Design the rubber that wipes the rail at each end of a carriage. Depths are from the end cap's outer face, heights from the bed, widths from the rail's centreline.

- Steel backing plate: depth 2.5 to 3.5, bonded to the rubber. Its opening stands 1.6 off the rail.
- Rail: 20 wide, 17.5 high; waist 13.2 wide between heights 7.4 and 9.6 with 45° flanks; top edges bevelled 2.5; four ball grooves of 2.08 radius in the head, centred at ±10.06, heights 10.74 and 17.26.
- Cap: outer face 42.2 wide between heights 4.7 and 29.1, corners rounded 1.4, sides recessed 0.5 between heights 8.5 and 18.5; the seal keeps to this outline. Spigots of 2.6 radius at ±18, height 14, run out to the cap's sides and reach the plate through the rubber.
- Grease fitting: M6, height 24, on the centreline. Its hexagon, 9 across flats, stays 0.5 in front of the plate.
- Strip seals, with lips 0.7 thick at height 4.6, end against the rubber's back.

Keep chips out at up to 2 m/s, with about 3 N of lip pressure. Grease, oil, coolant mist, 0 to 60 °C. Yearly quantity 200,000.

Grease and oil point to nitrile rubber, pressed and cured directly on the plate, so no separate fixing is needed.

The lip follows the rail's section from height 4.7 up, ball grooves included, because chips left there would reach the balls. It slants outward, so it pushes dirt ahead of the carriage. At its tip it is 0.7 thick and overlaps the rail by 0.2. Its faces slant at 18° and 25°, so it thickens toward its root, and it stands free of the plate to bend. I estimate 3 N, to be tested. Behind the lip the rubber stays 0.5 off the rail.

The back lies flat on the cap. At the bottom a web closes the space in line with the strip seals' lips. Openings for the spigots let the screws clamp steel and not rubber, and a notch 10 wide clears the grease fitting's thread. The hexagon, 10.4 across corners, would not fit in the notch and must stay in front of the plate.

CAD program (build123d, mm):

```python
"""End seal. Rubber on the back of its plate. A slanted lip follows the rail and stands free in the plate's opening; y = 0 lies on the cap."""

import math
from build123d import *

RAIL_W = 20
RAIL_H = 17.5
WAIST_W, FOOT_H, FOOT_CHAMFER = 13.2, 4, 0.7
HEAD_Z, HEAD_CHAMFER = 14, 2.5  # middle of the head; the grooves lie in its four bevels
BALL_D, GROOVE_R, CONTACT = 4, 2.08, 45
ROW_X, ROW_Z = 10, 3.2  # loaded rows, from the middle of the rail's head
TOP = 30
BOTTOM = 4.6
SCREW_X = 18
CAP_T, CAP_W, CAP_TOP, CAP_R = 9.5, 42.4, 29.2, 1.5
SIDE_Z, SIDE_H, SIDE_DEEP = 13.5, 10, 0.5  # shallow recess along each side of cap and seal
DRAFT = 0.6
FIT = 0.1
SPIGOT_R = 2.6
BLADE_ROOT = 0.7
SEAL_T, PLATE_T, PLATE_GAP = 3.5, 1, 1.6
LIP_PRESS, LIP_TIP, LIP_L, LIP_RELIEF = 0.2, 0.7, 1.5, 0.5  # the wiping lip bends, and bears on the rail with about 3 N in all
LIP_UNDER, LIP_OVER = 18, 25  # slant of its faces toward the rail and toward the plate
NOTCH_W, NOTCH_Z, NOTCH_R = 10, 20.6, 3  # round the port, open at the top
SIDES = (1, -1)
CAP_TAPER = CAP_T * math.tan(math.radians(DRAFT))
BLADE_X = RAIL_W / 2 + FOOT_H - BOTTOM - LIP_PRESS * math.sqrt(2)  # the bottom seal's tip, on the flank of the rail's foot
FRONT = Plane.XZ  # sections are drawn here; they extrude toward -y


def corners(x, z):
    """Four places, symmetric about the middle of the rail's head."""
    return [(i * x, HEAD_Z + k * z) for i in SIDES for k in SIDES]


def grooves(way):
    """Groove centres of the rail (1) or the body (-1), set off so that the balls touch at the contact angle."""
    off = way * (GROOVE_R - BALL_D / 2)
    return corners(ROW_X + off * math.cos(math.radians(CONTACT)), ROW_Z + off * math.sin(math.radians(CONTACT)))


WAIST_DEEP, LAND = (RAIL_W - WAIST_W) / 2, RAIL_H - HEAD_CHAMFER - HEAD_Z
WAIST = [(RAIL_W / 2, FOOT_H), (WAIST_W / 2, FOOT_H + WAIST_DEEP), (WAIST_W / 2, HEAD_Z - LAND - WAIST_DEEP), (RAIL_W / 2, HEAD_Z - LAND)]


def rail_section(play=0, grooved=True):
    w, c = RAIL_W / 2, FOOT_CHAMFER
    with BuildSketch() as section:
        Polygon((0, 0), (w - c, 0), (w, c), *WAIST, (w, HEAD_Z + LAND), (w - HEAD_CHAMFER, RAIL_H), (0, RAIL_H), align=None)
        mirror(about=Plane.YZ)
        if grooved:
            with Locations(grooves(1)):
                Circle(GROOVE_R, mode=Mode.SUBTRACT)
        if play:
            offset(amount=play, kind=Kind.INTERSECTION)
    return section.sketch


def cap_outline():
    with BuildSketch() as outline:
        with Locations((0, (CAP_TOP + BOTTOM) / 2)):
            Rectangle(CAP_W, CAP_TOP - BOTTOM)
        with Locations((0, SIDE_Z)), PolarLocations(CAP_W / 2 - SIDE_DEEP / 2, 2):
            Trapezoid(SIDE_H, SIDE_DEEP, 20, rotation=90, mode=Mode.SUBTRACT)
        fillet(outline.vertices(), CAP_R)
    return outline.sketch


def seal_outline():
    with BuildSketch() as outline:
        add(cap_outline())
        offset(amount=-CAP_TAPER)
    return outline.sketch


def spigots():
    """Two spigots on the cap carry the load of the screws past the rubber."""
    with BuildSketch() as pads:
        with Locations((0, HEAD_Z)), PolarLocations(SCREW_X + SPIGOT_R, 2):
            SlotCenterToCenter(2 * SPIGOT_R, 2 * SPIGOT_R)
        add(seal_outline(), mode=Mode.INTERSECT)
    return pads.sketch


def seal_face():
    with BuildSketch() as face:
        add(seal_outline())
        with Locations((0, NOTCH_Z)):
            RectangleRounded(NOTCH_W, TOP, NOTCH_R, align=(Align.CENTER, Align.MIN), mode=Mode.SUBTRACT)
        fillet(face.vertices().group_by(Axis.Y)[-1].sort_by(Axis.X)[1:3], PLATE_T)
    return face.sketch


def plate_face():
    with BuildSketch() as face:
        add(seal_face())
        add(rail_section(PLATE_GAP, grooved=False), mode=Mode.SUBTRACT)
        fillet([v for v in face.vertices() if abs(v.X) < CAP_W / 3 and v.Y < NOTCH_Z - FIT], PLATE_T)
    return face.sketch


def funnel(front, back, angle):
    """The rail's section, widening at an angle from one play at the seal's front to another further in."""
    with BuildPart() as cone:
        deep = (back - front) / math.tan(math.radians(angle))
        with BuildSketch(FRONT.offset(SEAL_T - deep)):
            add(rail_section(back))
        extrude(amount=deep, taper=angle)
    return cone.part


def lip_back():
    tip = LIP_TIP - LIP_PRESS
    return funnel(tip, tip + LIP_L * math.tan(math.radians(LIP_OVER)), LIP_OVER)


def lip_room():
    """Room round the rail behind the lip. A web shuts it below, in line with the bottom seals' lips."""
    with BuildPart() as room:
        add(funnel(-LIP_PRESS, LIP_RELIEF, LIP_UNDER))
        extrude(room.faces().sort_by(Axis.Y)[-1], amount=SEAL_T)
        with Locations((0, 0, BOTTOM)), GridLocations(2 * BLADE_X + RAIL_W, 0, 2, 1):
            Box(RAIL_W, 2 * SEAL_T, 2 * BLADE_ROOT, mode=Mode.SUBTRACT)
    return room.part


with BuildPart() as seal:
    with BuildSketch(FRONT):
        add(seal_face())
    extrude(amount=SEAL_T - LIP_L)
    with BuildSketch(FRONT):
        add(plate_face())
    extrude(amount=SEAL_T - PLATE_T)
    add(lip_back())
    split(bisect_by=Plane.XY.offset(BOTTOM + CAP_TAPER))
    add(lip_room(), mode=Mode.SUBTRACT)
    with BuildSketch(FRONT):
        add(spigots())
    extrude(amount=SEAL_T, mode=Mode.SUBTRACT)

result = seal.part
```
